Front of a small drone's camera head: it closes the housing, frames the lens and keeps the camera module in place.

- Datum: lens axis, with 0 at the housing's front edge and plus forward.
- Housing: 20.4 × 15 mm outside, corners cut 3.6 mm, wall 1.1 mm, lens in the middle.
- Lens barrel: 7 mm across, its glass end at +3.8. It must not be the first thing to touch the ground.
- Module: its flat front is at −1.2. A foam ring, 7 × 10 mm and 2 mm thick, lies on it round the lens and must be squeezed to 1.4 mm, so that the module can't rattle.
- No screws fit in the housing's corners.
- Light weight counts, as a small servo tilts the head.
- 30,000 a year, used outdoors in dry weather.

The bezel shows, and must match the housing's edge all round, so it is moulded in black ABS and glued on.

A spigot reaches 1 mm into the housing with 0.05 mm of play a side. It centres the part and gives the glue a hidden joint.

The inner face lies at +0.2. From the module's front at −1.2 that leaves 1.4 mm, so closing the bezel squeezes the foam by the right amount and presses the module back. No fastener is needed for the module.

The front wall is about 1.2 mm thick, within a slightly raised rim. Round the lens two rings, 10.4 and 9 mm across, step forward to +4.1. That is 0.3 mm beyond the lens, so the plastic touches first. The hole is 7.1 mm, close round the barrel.

The part in build123d (millimetres):

```python
"""Camera bezel. The origin lies on the head's tilt axis, with -y forward and z up:
the housing's front edge is at y = -16.5, and the lens axis at x = 0, z = -3.8."""

import math
from build123d import *

THIN = 1.1
DRAFT = 0.8
HEAD_W, HEAD_H, HEAD_CHAMFER, HEAD_DROP = 20.4, 15, 3.6, 3.8
HEAD_SEAM = 16.5
HEAD_FACE = 18
LENS_D, BEZEL_SEAT = 7, HEAD_SEAM + 0.2


def tan(degrees):
    return math.tan(math.radians(degrees))


def both(half):
    """A closed outline from its half at +x."""
    return [*half, *[(-x, y) for x, y in reversed(half) if x]]


def spot(point, level, axis):
    """A sketch point in space: sketches across x are (y, z), across y (x, z), across z (x, y)."""
    a, b = point
    return Vector({"x": (level, a, b), "y": (a, level, b), "z": (a, b, level)}[axis])


def inset(points, by):
    """The outline with each side moved inward."""
    ring = [Vector(*p) for p in points]
    way = math.copysign(1, sum(a.cross(b).Z for a, b in zip(ring, ring[1:] + ring[:1])))
    normals = [Vector(0, 0, way).cross((b - a).normalized()) for a, b in zip(ring, ring[1:] + ring[:1])]
    return [tuple(p + (m + n) * (by / (1 + m.dot(n))))[:2] for p, m, n in zip(ring, normals[-1:] + normals, normals)]


def ruled(levels, axis="z"):
    """A straight loft through (level, outline) rows, whose flat sides are true planes."""
    rings = [[spot(p, level, axis) for p in points] for level, points in levels]
    faces = [Face(Wire.make_polygon(ring)) for ring in (rings[0], rings[-1])]
    for low, high in zip(rings, rings[1:]):
        for a, b, c, d in zip(low, low[1:] + low[:1], high[1:] + high[:1], high):
            flat = abs((b - a).cross(d - a).normalized().dot(c - a)) < 1e-8
            faces.append(Face(Wire.make_polygon([a, b, c, d])) if flat else Face.make_surface_from_curves(Edge.make_line(a, b), Edge.make_line(d, c)))
    return Solid(Shell(faces)).fix()


def prism(points, start, end, draft=DRAFT, axis="z"):
    """The outline at start, narrowing by the draft toward end."""
    return ruled([(start, points), (end, inset(points, abs(end - start) * tan(draft)))], axis)


def cone(at, d, start, end, draft=DRAFT, axis="z"):
    """Diameter d at start, narrowing by the draft toward end."""
    a, b = spot(at, start, axis), spot(at, end, axis)
    plane, h = Plane(a, z_dir=b - a), abs(end - start)
    return Solid.make_cone(d / 2, d / 2 - h * tan(draft), h, plane) if draft else Solid.make_cylinder(d / 2, h, plane)


def pad(points, start, end, draft=DRAFT, axis="z"):
    add(prism(points, start, end, draft, axis))


def pocket(points, start, end, draft=DRAFT, axis="z"):
    add(prism(points, start, end, draft, axis), mode=Mode.SUBTRACT)


def bosses(spots, d, tip, root, draft=DRAFT, axis="z"):
    """Round bosses, d across at the tip."""
    add([cone(at, d, tip, root, -draft, axis) for at in spots])


def holes(spots, d, start, end, draft=0, axis="z"):
    add([cone(at, d, start, end, draft, axis) for at in spots], mode=Mode.SUBTRACT)


def head_outline(less=0):
    w, h, c = HEAD_W / 2, HEAD_H / 2, HEAD_CHAMFER
    return inset(both([(w - c, -HEAD_DROP - h), (w, -HEAD_DROP - h + c), (w, -HEAD_DROP + h - c), (w - c, -HEAD_DROP + h)]), less)


lens = [(0, -HEAD_DROP)]
with BuildPart() as bezel:
    pad(head_outline(), -HEAD_SEAM, -HEAD_FACE - 0.4, 10, "y")
    pocket(head_outline(1.5), -HEAD_FACE - 0.4, -HEAD_FACE + 0.1, 30, "y")
    pad(head_outline(THIN + 0.05), -HEAD_SEAM, -HEAD_SEAM + 1, 3, "y")  # spigot
    pocket(head_outline(2 * THIN), -HEAD_SEAM + 1, -BEZEL_SEAT, 0, "y")
    bosses(lens, 10.4, -HEAD_FACE - 1.2, -HEAD_FACE + 0.2, 3, "y")
    bosses(lens, 9, -HEAD_FACE - 2.6, -HEAD_FACE - 1.2, 3, "y")
    holes(lens, LENS_D + 0.1, -HEAD_FACE - 3, -HEAD_SEAM, axis="y")  # M7 lens barrel

result = bezel.part
```
